To tension a belt, a sliding plate is pulled along by an M5 screw, and this piece passes the screw's pull of about 500 N into the plate. It sits in a plate pocket 12.1 mm wide and 3 mm deep, straight for 38 mm with round ends beyond, with two M4 threads in its floor 28 mm apart; the pocket's middle is 50 mm from a shaft, and the M5 screw points at that shaft, 8 mm above the pocket's floor and midway between the M4 threads. A pulley and belt sweep a 44 mm radius around the shaft from 11 mm above the plate's surface, and adjustment brings the block up to 2 mm nearer to them; the slide it serves is built 400 times a year.

After adjustment the block's near face stands 42 mm from the shaft, under the belt's edge, so its height matters. At 13 mm it rises 10 mm above the plate and passes 1 mm below the pulley.

The pull lands on the pocket's wall, 38 mm long and 3 mm deep: 500 / 114 = 4.4 MPa. The screw pulls about 6.5 mm above the middle of that wall and tries to tip the block with 3.3 Nm. Over half its 12 mm width, that puts about 270 N on each of the two M4 screws.

The block is plain S235 steel, squared up on the mill, drilled and blackened. Two 4.5 mm holes take the M4 screws. One 5.5 mm hole crosses between them for the M5, whose head bears on the face away from the shaft.

CAD program (build123d, mm):

```python
"""Adjuster block."""

from build123d import *

CLEARANCE = {4: 4.5, 5: 5.5, 6: 6.6, 8: 9.0}
PLATE_T = 23
ADJUSTER_Z = PLATE_T - 3
ADJUSTER_L = 38
ADJUSTER_W = 12
ADJUSTER_H = 13
ADJUSTER_SCREWS = 28
JACK_Z = 28
BOTTOM = (Align.CENTER, Align.CENTER, Align.MIN)
TOP = (Align.CENTER, Align.CENTER, Align.MAX)


def bored(d, depth, lead_in=0):
    """A plain hole at the current locations, with a chamfer at its mouth."""
    Cylinder(d / 2, depth, align=TOP, mode=Mode.SUBTRACT)
    if lead_in:
        Cone(d / 2, d / 2 + lead_in, lead_in, align=TOP, mode=Mode.SUBTRACT)


def facing(origin, way, x_dir=None):
    """A place whose z points the given way."""
    return Location(Plane(origin=origin, x_dir=x_dir, z_dir=way))


with BuildPart() as part:
    Box(ADJUSTER_L, ADJUSTER_W, ADJUSTER_H, align=BOTTOM)
    with Locations(*[(s * ADJUSTER_SCREWS / 2, 0, ADJUSTER_H) for s in (-1, 1)]):
        bored(CLEARANCE[4], ADJUSTER_H)
    with Locations(facing((0, ADJUSTER_W / 2, JACK_Z - ADJUSTER_Z), (0, 1, 0))):
        bored(CLEARANCE[5], ADJUSTER_W)

result = part.part
```
